Design the side wall of the cap that closes a robot joint, 1,500 a year. Heights are along the joint's axis, from where the side port's axis crosses it.

The housing is a barrel 116 across with a wall of 4. Its rim is a slanted plane that crosses the axis at 43 and rises 20° toward the port; the port's neck is 115 across. A foam gasket, 3 thick, must be squeezed to 2 on that rim. At height 76 a trim ring 121 across lands on your part. Its tongue, 116.3 across, reaches 2.5 down inside and has a notch 1.5 wide on the port's side, which must fix the ring's angle. The ring is bonded on, and screws beyond it pull the whole cap down. Circuit boards 106.5 across must pass through. Expect knocks, splashes and alcohol wipes.

A thin shell with a slanted edge, a ledge and a key suits moulding, and PC-ABS takes knocks. Its resistance to the wipes needs a test.

The outside is 121 at the top and the wall there is 2. Inside, a slanted ledge 1.4 thick lies 2 above the housing's rim, so it squeezes the foam evenly all round. Its opening is 108 to 109, which passes the boards. Below it a skirt reaches 4 past the rim and sheds splashes. The lower edge follows the same 20°, which carries it over the port's neck.

Draft is 0.7°. One core leaves upward and one downward, meeting at the ledge. The skirt therefore thins from about 1.9 at the port to 0.9 at its lowest point, the weak spot. A rib 1.1 wide at its foot and 0.9 at its top enters the ring's notch.

The part in build123d (millimetres):

```python
"""Large cover."""

import math
from functools import cache
from build123d import *

SLANT = 20  # of the housing's rim and the cover's lower edge
DRAFT = 0.7
SHELL, LEDGE = 2, 1.4  # wall of cover and lid; the ledge that presses the gasket
SKIRT = 4  # the cover reaches this far over the housing
MOULD_PLAY = 0.7  # on the diameter of the cover's skirt and the ring's tongues
GASKET_GAP = 2
KEY_W = 1.2
KEY_H = 1.4
HEAD_T = 4.9
READ_GAP = 0.6
TRACK_H = 4
ENCODER_PLATE_T = 5
BOARD_T = 1.6
SPACER_H = 2
JOINT_SIZES = dict(  # J1 to J3, J4 to J6
    d=(116, 78),  # housing
    wall=(4, 3.5),
    out=(74, 63),  # origin to the output face
    port=(72, 52),  # origin to the port face
    blend=(3, 3),  # between barrel and port
    rim=(4, 3),  # the bright edge of the output flange
    cap_d=(121, 83),  # cover, ring and lid
    cover_low=(39, 27.5),  # the cover's slanted edge, on the axis
    ring_z=(76, 58.5),
    ring_h=(8, 7),
    lid_edge=(5, 4),
    lid_h=(7, 5.5),
    post_r=(46, 30.5),
    top_post=(10, 9),
    leg=(37, 35),  # under the encoder plate
    band_w=(12.5, 11),
    band_t=(1.5, 1.2),
    port_screws=(16, 8),  # radial, under the seam band
    port_room=(106, 70),  # inside the port's neck
    spigot_d=(100, 68),
    spigot_l=(12, 10),
    spigot_bore=(86, 56),
    m=(4, 3),  # screws of gear, flange and port
    screws=(12, 8),  # gear to housing
    spline_screws=(16, 8),  # output flange to gear
    first_screw=(0, 22.5),
    gear_d=(110, 70),  # hat-type strain wave gear, sizes 25 and 14
    gear_pcd=(102, 64),
    spline_d=(85, 50),
    spline_pcd=(77, 44),
    spline_w=(10, 6),
    teeth_d=(63.5, 35.5),
    race_d=(90, 54),  # circle of the crossed rollers
    race_w=(20, 12),
    hat_t=(3, 2.5),
    flange_t=(10, 7.5),  # output face to the gear
    dust_w=(4, 3),
    nose_seal=((30, 37, 4), (16, 22, 3)),  # bore, outside, width
    gear_seal=((35, 47, 5), (20, 32, 5)),
    spline_ring=((66, 1.5), (37, 0.6)),  # O-rings that shut the grease in, at flange and housing: bore, cord
    hat_ring=((93, 1.5), (57, 1)),
    front=((35, 47, 7), (20, 32, 7)),  # rotor bearings
    bore_snap=((48.2, 2.3, 1.5), (32.8, 1.5, 1.2)),  # flat wire snap rings at the front bearing's outer ring: groove, wall, thickness
    shaft_snap=((33.8, 2.3, 1.5), (19.2, 1.75, 1.2)),  # at its inner ring
    cam_snap=((30.8, 2.3, 1.5), (17.2, 1.75, 1.2)),  # and at the wave generator
    cam_recess=(4.5, 3),  # the wave generator's hub is set back for that ring
    cam_hub=(5.5, 4),  # and stands out behind
    rear=((30, 42, 7), (17, 26, 5)),
    steady=((25, 32, 4), (15, 21, 4)),  # bearing of the output encoder ring
    wave=((35, 41.6, 0.5), (21.4, 25.6, 0.3)),  # wave spring: bore, outside, sheet
    wave_h=(2, 1.4),
    web=(9, 7),
    stator_d=(76, 50),
    stator_bore=(56, 35),
    stack=(22, 14),
    winding=(5, 4),
    stator_z=(-8, -13),
    rotor_bore=(40, 26),
    poles=(16, 20),
    plate_z=(21, 7),  # seat of the bearing plate
    plate_t=(6.5, 4),
    rib_r=(47, 30.5),
    cam_seat=(32, 18),  # the wave generator's seat
    tail_d=(29, 16),  # seat of brake and motor encoder
    shaft_bore=(24, 13),
    tube_d=(22, 12),  # guard tube
    tube_bore=(19, 10),
    brake_d=(72, 48),
    brake_h=(18, 16),
    brake_pcd=(64, 40),
    track_d=(54, 38),  # motor encoder ring
    coil_r=(33, 21),  # the motor lead leaves the windings here
    lead_r=(50, 32),  # and rises here
    motor_d=(4, 2.6),
    motor_bend=(12.5, 8),
    motor_plug=("Motor plug", "Wrist motor plug"),
    window=((48, -8, 30), (28, -6, 20)),  # from the port into the barrel: wide, from, to
    power_d=(4.5, 3.4),  # 48 V pair
)


class Joint:
    """One size of joint, with the levels of its stack worked out from the output to the lid."""

    def __init__(self, name, column):
        self.name = name
        self.__dict__.update({key: pair[column] for key, pair in JOINT_SIZES.items()})
        self.inside = self.d - 2 * self.wall
        self.neck = self.d - 1
        self.seat_d = self.neck - 2 * self.band_t
        self.screw_back = self.band_w / 2  # port face to its screws
        self.port_angles = [(k + 0.5) * 360 / self.port_screws for k in range(self.port_screws)]
        self.floor_z = -self.out - self.m
        self.nose_z = self.rim + 0.5 - self.out
        self.spline_z = self.flange_t - self.out
        self.cam_z = self.spline_z + self.cam_recess
        self.cam_top = self.spline_z + self.spline_w + self.cam_hub
        self.race_z = self.spline_z + self.spline_w + 1
        self.gear_z = self.race_z + self.race_w + self.hat_t
        self.front_z = self.gear_z + self.gear_seal[2] + 2.5
        self.front_top = self.front_z + self.front[2]
        self.hub_z = self.front_top + 1
        self.sleeve_d = self.stator_d + 2 * self.wall
        self.plate_d = self.inside - 3
        self.plate_top = self.plate_z + self.plate_t
        self.brake_z = self.plate_top + 4
        self.brake_top = self.brake_z + self.brake_h
        self.encoder_z = self.plate_top + self.leg
        self.track_z = self.encoder_z - HEAD_T - READ_GAP - TRACK_H
        self.encoder_top = self.encoder_z + ENCODER_PLATE_T
        self.board_z = self.encoder_top + SPACER_H
        self.board_top = self.board_z + BOARD_T
        self.boss_z = self.board_top + self.top_post
        self.lid_z = self.ring_z + self.ring_h
        self.rim_z = self.cover_low + SKIRT
        self.rim_top = self.rim_z + self.d / 2 * math.tan(math.radians(SLANT))
        self.tube_z = self.floor_z + 1
        self.tube_l = self.encoder_top - 1 - self.tube_z
        self.head_r = self.track_d / 2 + 8.5  # the read head's outer end
        self.rise_r = self.inside / 2 - 2  # brake and encoder leads
        self.way_r = (self.sleeve_d + self.inside) / 4  # the harness runs here, between sleeve and wall
        self.bend_r = math.ceil(3.4 * self.power_d)


L = Joint("Large", 0)


def chamfered(corners):
    """A section's corners (diameter, z[, chamfer]) as points (radius, z)."""
    plain, points = [Vector(c[0] / 2, c[1]) for c in corners], []
    for k, (corner, at) in enumerate(zip(corners, plain)):
        beside = (plain[k - 1], plain[(k + 1) % len(plain)])
        points += [at + (p - at).normalized() * corner[2] for p in beside] if len(corner) > 2 else [at]
    return [(round(p.X, 4), round(p.Y, 4)) for p in points]


def turned(corners):
    """The solid of revolution of a section."""
    with BuildPart(mode=Mode.PRIVATE) as part:
        with BuildSketch(Plane.XZ):
            with BuildLine():
                Polyline(chamfered(corners), close=True)
            make_face()
        revolve(axis=Axis.Z)
    return part.part


def slanted(z):
    """The plane that crosses a joint's axis at z and rises toward the port."""
    return Plane((0, 0, z), x_dir=(math.cos(math.radians(SLANT)), 0, math.sin(math.radians(SLANT))), z_dir=(-math.sin(math.radians(SLANT)), 0, math.cos(math.radians(SLANT))))


def drafted(high):
    """What a moulded diameter gains over that height."""
    return 2 * high * math.tan(math.radians(DRAFT))


def cover_bore(j):
    """The cover's inside above its ledge."""
    return turned([(0, 0), (j.cap_d - 2 * SHELL - drafted(j.ring_z), 0), (j.cap_d - 2 * SHELL, j.ring_z), (0, j.ring_z)])


def cap_key(j, z, high, play=0):
    """A rib on the cap's inner wall at the port's side, or the ring's notch for it; it is widest at z + high."""
    inward = KEY_H + 2 * play
    with BuildPart(mode=Mode.PRIVATE) as part:
        with BuildSketch(Plane.XY.offset(z + high)):
            with Locations((j.cap_d / 2 - SHELL - inward - 0.2, 0)):
                Rectangle(inward + 0.8, KEY_W + play, align=(Align.MIN, Align.CENTER))
        extrude(amount=-high, taper=DRAFT)
    return part.part


def cover(j):
    ledge = slanted(j.rim_z).offset(GASKET_GAP)
    with BuildPart() as part:
        add(turned([(j.inside + drafted(j.ring_z), 0), (j.cap_d - drafted(j.ring_z), 0), (j.cap_d, j.ring_z), (j.inside, j.ring_z)]))
        split(bisect_by=slanted(j.cover_low), keep=Keep.TOP)
        with BuildPart(mode=Mode.SUBTRACT):  # the skirt goes over the housing
            add(turned([(0, 0), (j.d + MOULD_PLAY + drafted(j.rim_top), 0), (j.d + MOULD_PLAY - drafted(j.ring_z - j.rim_top), j.ring_z), (0, j.ring_z)]))
            split(bisect_by=ledge, keep=Keep.BOTTOM)
        with BuildPart(mode=Mode.SUBTRACT):
            add(cover_bore(j))
            add(cap_key(j, j.ring_z, j.rim_top - j.ring_z), mode=Mode.SUBTRACT)
            split(bisect_by=ledge.offset(LEDGE), keep=Keep.TOP)
    return part.part


@cache
def make_large_cover():
    return cover(L)


result = make_large_cover()
```
